This is the last piece before the weld: the end of a laser head's nozzle, through which beam and shielding gas leave.

- It screws into a steel tube with an M10 x 1 thread, 11 mm deep, in an end face 15 mm across.
- Its mouth must lie 22 mm ahead of that face, where the head's focus wants it.
- A 5 mm way must stay open for beam and gas from end to end.
- It has to reach into the corner of a fillet weld without hiding the seam from the camera, which looks down the beam's axis.
- Heat and spatter hit it from about 15 mm away. It gets knocked and burnt, and the operator changes it with a common spanner.

One for each robot, so 400 a year, spares not counted.

Heat and spatter choose the material. Copper carries heat back into the tube quickly, and steel spatter hardly sticks to it. The piece is turned: thread and bore first, then reversed for the outside.

A 15 mm shoulder seats on the tube's face, so the mouth always comes 22 mm ahead of it. The threaded end is 9 mm long and doesn't bottom in the 11 mm hole. Its first 2 mm are a relief, which lets the shoulder close fully; there the wall is still (8.4 - 5) / 2 = 1.7 mm.

Over the last 14 mm the outside tapers from 15 to 8 mm, about 14° a side, for the corner. The camera sees the seam through the 5 mm bore. The mouth keeps a 1.5 mm wall round the 5 mm bore, so that it doesn't burn back at once.

Two flats, 13 mm across, take a standard spanner. They stop 1.5 mm short of the face, which leaves the seating ring whole.

CAD program (CadQuery, mm):

```python
"""Nozzle tip."""

import cadquery as cq

NOZZLE_Z = (-215, -268)
TIP_D = 15
TIP_M = 10
TIP_Z = -290
TIP_FLATS = (13, -1.5)

THREAD_L, RELIEF = 9, (2, 0.8)


def spanner_flats(across, low, high):
    return (
        cq.Workplane("XY", origin=(0, 0, low))
        .pushPoints([(side * across * 0.75, 0) for side in (1, -1)])
        .rect(across / 2, 2 * across)
        .extrude(high - low)
    )


TIP_BORE, _end = 5, TIP_Z - NOZZLE_Z[1]
TIP_PROFILE = [(4, _end), (TIP_D / 2, -8), (TIP_D / 2, 0), (TIP_M / 2 - RELIEF[1], 0), (TIP_M / 2 - RELIEF[1], RELIEF[0]), (TIP_M / 2, RELIEF[0]),
               (TIP_M / 2, THREAD_L - 0.8), (TIP_M / 2 - 0.8, THREAD_L), (TIP_BORE / 2, THREAD_L), (TIP_BORE / 2, _end)]

tip = (
    cq.Workplane("XZ")
    .polyline(TIP_PROFILE)
    .close()
    .revolve(360, (0, 0), (0, 1))
    .cut(spanner_flats(TIP_FLATS[0], TIP_PROFILE[0][1], TIP_FLATS[1]))
)

result = tip
```
